- Closes the open end of a steel drum at a knee hinge, on the side that faces the patient's knee.
- Datum: the drum's mouth. Outside diameter 42 mm, bore 36 mm with a 0.5 mm chamfer, 15 mm deep.
- A sensor 13 mm across stands on the axis, up to 4.5 mm below the mouth. Further out, small electrical parts reach up to 5 mm below it.
- It carries no load, but must stay on when knocked and keep wiping fluid out.
- The service engineer opens it to set a switch, with an ordinary screwdriver. No screws beside the skin, and no sharp edges.
- 600 a year. No mould for this one.

No screws and no mould lead to a turned plug held by an O-ring, which also keeps the fluid out. Acetal turns cleanly and takes disinfectant.

The cover disc is 42 mm across, flush with the drum, and only 2 mm thick because the knee is next to it. Its outer edge has a 0.5 mm chamfer. Behind it a spigot of 35.8 mm enters the bore by 4.5 mm. It is hollowed to 31 mm, so the sensor has room on the axis and the ring of plastic ends above the parts further out.

The groove's root is 33.6 mm, which leaves 1.2 mm to the bore for a cord of 1.5 mm. That squeezes the ring by a fifth. The plastic under the groove is still 1.3 mm thick. A notch 1 mm high in the rim, on the drum's side, lets a screwdriver lift the lid.

The model, in CadQuery:

```python
"""Drum lid."""

import cadquery as cq

LEAD_IN = 0.5
DRUM_D = 42
DRUM_BORE = 36
CAP_SKIRT = 4.5
LID_T = 2
PRY_W, PRY_H, PRY_R = 6, 1, 21.5
O_RING_Z = -2
GROOVE_D = 33.6
GROOVE_W = 2


def groove(d, root, z, width):
    return cq.Workplane("XY", origin=(0, 0, z)).circle((d + 1) / 2).circle(root / 2).extrude(width)


CAP_SPIGOT = DRUM_BORE - 0.2
CAP_HOLLOW = DRUM_BORE - 5


def cap_spigot(cap, recess):
    """It holds in the drum by an O-ring, squeezed by a fifth."""
    spigot = (
        cq.Workplane("XY")
        .circle(CAP_SPIGOT / 2)
        .extrude(-CAP_SKIRT)
        .faces("<Z")
        .edges()
        .chamfer(LEAD_IN)
        .cut(groove(DRUM_BORE, GROOVE_D, O_RING_Z - GROOVE_W / 2, GROOVE_W))
    )
    hollow = cq.Workplane("XY", origin=(0, 0, -CAP_SKIRT)).circle(CAP_HOLLOW / 2).extrude(CAP_SKIRT + recess)
    notch = cq.Workplane("XY").center(PRY_R, 0).circle(PRY_W / 2).extrude(PRY_H)  # notch for a screwdriver, to lift it off
    return cap.union(spigot).cut(hollow).cut(notch)


lid = cq.Workplane("XY").circle(DRUM_D / 2).extrude(LID_T).faces(">Z").edges().chamfer(LEAD_IN)

result = cap_spigot(lid, 0)
```
